Two upright brackets on the wall of a simulator's base stand with their inner faces 90 mm apart. They need a distance piece that ties them together and also serves as an earthing point.
- An M8 screw comes through each bracket, 30 mm out from the wall. Around it the brackets reach 69 mm out. Brackets, wall and the base's other plates are anodised, and the screws between them go in with thread locker.
- Two earth leads of 6 mm² end here, 40 mm apart, in lugs for M5 that are 8.5 mm wide and reach 24 mm from the screw. One lead leaves upward, the other downward. They must be reached from outside. The lower lead comes from the drive cabinet and has to earth the base through this piece; the upper one goes on to the cockpit.
- Contact must stay good for years in a dry room.
- Thirty a year.

A length of rectangular bar does everything asked, provided that the anodising comes off where the bar has to earth the base. I saw 40 × 50 mm 6061-T6 to 90 mm, the distance between the brackets, and tap an M8 thread 18 mm deep in the middle of each end. Centred 30 mm out, the block keeps 10 mm from the wall and stays behind the brackets' front edges, where the lugs are protected.

The 50 mm side stands upright. From a screw at mid-height it offers 25 mm up or down, so a 24 mm lug lies flat on it over its full length. Two M5 threads, 10 mm deep and 40 mm apart, are tapped in the outer face.

The block is tumbled to take off the saw's burrs and left bare, as anodising would insulate. The current passes through the lugs' faces and the screws.

That joins the two leads, but not surely the base, as the anodised brackets and the thread locker can insulate the block. So I ask the designers of the bracket and the wall for places that are scraped bare before assembly: on one bracket, the whole 40 × 50 mm where the block's end bears and the whole 10 mm wide edge on the wall; on the wall, the strip under that edge. That earths the wall, but not surely the base's other plates. I ask their designers for the same on each of them: both faces scraped bare at one joint with a plate that is already earthed. Once all is screwed together, the fitter measures the resistance from the block to the wall and to each other plate, with a probe that pierces the anodising. It may be 0.1 ohm at most.

CAD program (CadQuery, mm):

```python
"""Gusset block, about its middle: x outward from the wall, y up, z from bracket to bracket."""

import cadquery as cq

PITCH = {3: 0.5, 4: 0.7, 5: 0.8, 6: 1, 8: 1.25, 10: 1.5, 12: 1.75, 20: 2.5}  # ISO coarse threads
CORE = {3: 2.5, 4: 3.3, 5: 4.2, 6: 5, 8: 6.8, 10: 8.5, 12: 10.2, 20: 17.5}  # tap drills
WALL_T = 10
GUSSET_U = 50
BLOCK = (40, 50)
BLOCK_EARTHS = (-20, 20)


def tap(body, face, places, size, depth):
    """Blind tapped holes: the thread, and the core three pitches deeper."""
    return (
        body.faces(face)
        .workplane(origin=(0, 0, 0))
        .pushPoints(places)
        .hole(size, depth)
        .pushPoints(places)
        .hole(CORE[size], depth + 3 * PITCH[size])
    )


block = cq.Workplane("XY").box(*BLOCK, 2 * GUSSET_U - WALL_T)  # left bare: one end earths the base through a bracket scraped bare
for end in (">Z", "<Z"):
    block = tap(block, end, [(0, 0)], 8, 18)
block = tap(block, ">X", [(0, z) for z in BLOCK_EARTHS], 5, 10)

result = block
```
